In a pull-cord food chopper the cord leaves the plastic lid sideways, and would soon saw through it. This part protects the hole. Distances are from the flat seat inside the lid.

- The cord is braided polyester, 1.6 mm thick.
- Outward from the seat, the hole runs 7 mm to the face where the handle stops; nothing may stand out there.
- The hole is 4.9 mm wide, with six small crush ribs that leave 4.44 mm.
- The reel's axis is 20.5 mm behind the seat. The cord comes off at 14 mm radius, from up to 5 mm to one side of the hole's height. The reel's flange passes 3.5 mm behind the seat.
- Pull: up to 60 N, over 10,000 strokes, damp at times.
- Yearly need: 500,000.

The cord reaches the hole at an angle: asin(14 / 20.5) is 43 degrees, and a few more when it also comes from the side. The inner mouth is therefore a bell of 3 mm radius that turns through 60 degrees, so the cord never meets an edge.

Bending round it, a 60 N cord presses sideways with 60 × sin 43° = 41 N and also pushes the part outward with about 16 N. A flange on the inside, 7 mm across and 1.2 mm thick, takes that push against the seat.

The 4.5 mm shank alone would squeeze the crush ribs by only 0.03 mm a side, and with hole and shank each 0.05 mm out in diameter it could be 0.02 mm a side loose. It therefore has a straight knurl, 4.6 mm across the crests, that bites 0.08 mm into the ribs, and still 0.03 mm in that worst case. The 36 crests stand 0.4 mm apart, so each rib, 0.5 mm wide, meets at least one. The knurl is 3 mm long and lies near the flange, so the plain end leads the shank in. The shank is 6.5 mm long and ends 0.5 mm inside the outer face, so the handle meets the lid first. The 2.5 mm bore passes the cord freely, and its outer edge is rounded to 0.7 mm.

It is stainless 304, which neither rusts nor wears under the braid. At this volume it is cold headed, pierced and tumbled smooth, and the knurl is rolled on last.

The part in FreeCAD (millimetres):

```python
"""Eyelet."""

from math import cos, radians, sin
import FreeCAD as App
import Part
from FreeCAD import Vector

handle_d = 11
handle_in = 33
eyelet_d, eyelet_bore, eyelet_flange, eyelet_lip, eyelet_seat = 4.5, 2.5, (7, 1.2), 3, 20.5
knurl_d, knurl_at, knurl_l, crests, ridge = 4.6, 0.5, 3, 36, 0.3  # straight knurl, which bites into the hole's crush ribs
nose_r = handle_in - handle_d / 2


def arc(x, z, radius, start, end):
    angles = [radians(a) for a in (start, (start + end) / 2, end)]
    return Part.Arc(*[Vector(x + radius * cos(a), 0, z + radius * sin(a)) for a in angles])


# Its flange lies inside the dome and takes the cord's drag; the cord runs in over a wide bell mouth
r, bore, length, (flange_d, flange_t) = eyelet_d / 2, eyelet_bore / 2, nose_r - eyelet_seat - 0.5, eyelet_flange
throat = eyelet_lip * sin(radians(60)) - flange_t

mouth = arc(bore + eyelet_lip, throat, eyelet_lip, 180, 240)
rim = arc(flange_d / 2 - 0.4, 0.4 - flange_t, 0.4, 270, 360)
end_outer = arc(r - 0.25, length - 0.25, 0.25, 0, 90)
end_inner = arc(bore + 0.7, length - 0.7, 0.7, 90, 180)
flange_edge, shank_foot = Vector(flange_d / 2, 0, 0), Vector(r, 0, 0)

profile = Part.Wire([
    mouth.toShape(),
    Part.LineSegment(mouth.EndPoint, rim.StartPoint).toShape(),
    rim.toShape(),
    Part.LineSegment(rim.EndPoint, flange_edge).toShape(),
    Part.LineSegment(flange_edge, shank_foot).toShape(),
    Part.LineSegment(shank_foot, end_outer.StartPoint).toShape(),
    end_outer.toShape(),
    Part.LineSegment(end_outer.EndPoint, end_inner.StartPoint).toShape(),
    end_inner.toShape(),
    Part.LineSegment(end_inner.EndPoint, mouth.StartPoint).toShape(),
])
body = Part.Face(profile).revolve(Vector(0, 0, 0), Vector(0, 0, 1), 360)

# Square bars, sunk in the shank with one edge outward, form the knurl's crests
bar_x = (knurl_d - ridge) / 2
square = Part.makePolygon([
    Vector(bar_x + ridge / 2, 0, knurl_at),
    Vector(bar_x, ridge / 2, knurl_at),
    Vector(bar_x - ridge / 2, 0, knurl_at),
    Vector(bar_x, -ridge / 2, knurl_at),
    Vector(bar_x + ridge / 2, 0, knurl_at),
])
bar = Part.Face(square).extrude(Vector(0, 0, knurl_l))
bars = [bar.rotated(Vector(0, 0, 0), Vector(0, 0, 1), i * 360 / crests) for i in range(crests)]

result = body.multiFuse(bars)
Part.show(result)
```
